Each wheel of a small push toy turns on its own short axle, 200,000 a year in all. Distances are from the toy's middle, outward.

- A sleeve of 5.1 bore, shared with the opposite axle, reaches out to 24. Leave a gap between the two axles.
- The body's plastic bearing, 5.2 bore, runs from 26.6 to 30.5. The axle must not pull out through it under 70 N.
- A nylon washer of 5.3 bore follows.
- The wheel's hub has a blind bore of 4.94 from 31.7 to 43.0. The axle must hold there for good.

A paw on the toy pushes the wheel up with 50 N at 41.5. The bearing runs dry and gets wet whenever the toy is washed.

A pin with a flange does all of this, and heading forms it from wire in two blows with hardly any waste. Stainless steel 304 needs no plating that could wear off in the wet bearing.

The shank is 5.0 in diameter and runs from 10 to 43, so 14 of it lie in the sleeve. The paw bends it with 50 N x 13 mm = 650 N mm, or 53 MPa, far below yield.

The flange is 8.5 across and 1.5 thick, with its outer face at 26.3. That leaves 0.3 of play to the bearing, which it can't pass: it overlaps the bore by 1.65. The end from 33 outward is knurled to bite into the hub. Both ends are chamfered for assembly.

CAD program (CadQuery, mm):

```python
"""Stub axle. Its flange lies just inside the body's bearing; the outer end is drawn plain, but is to be knurled from x = 33 outward for the hub."""

import cadquery as cq

WALL = 2.2
RUN = 0.3  # depth of the chamfers
AXLE_D, AXLE_START, AXLE_END = 5.0, 10.0, 43.0  # pressed until its end meets the floor of the hub's bore
FLANGE_D, FLANGE_T, END_PLAY = 8.5, 1.5, 0.3
SADDLE_T = 1.7
FLANK_X = 30.5
SADDLE_X = FLANK_X - WALL - SADDLE_T
FLANGE_END = SADDLE_X - END_PLAY
AXLE_PROFILE = [  # (radius, x)
    (0, AXLE_START), (AXLE_D / 2 - RUN, AXLE_START), (AXLE_D / 2, AXLE_START + RUN), (AXLE_D / 2, FLANGE_END - FLANGE_T),
    (FLANGE_D / 2 - RUN, FLANGE_END - FLANGE_T), (FLANGE_D / 2, FLANGE_END - FLANGE_T + RUN), (FLANGE_D / 2, FLANGE_END - RUN), (FLANGE_D / 2 - RUN, FLANGE_END),
    (AXLE_D / 2, FLANGE_END), (AXLE_D / 2, AXLE_END - 2 * RUN), (AXLE_D / 2 - RUN, AXLE_END), (0, AXLE_END),
]

axle = (
    cq.Workplane("XY")
    .polyline([(x, r) for r, x in AXLE_PROFILE])
    .close()
    .revolve(360, (0, 0, 0), (1, 0, 0))
)

result = axle
```
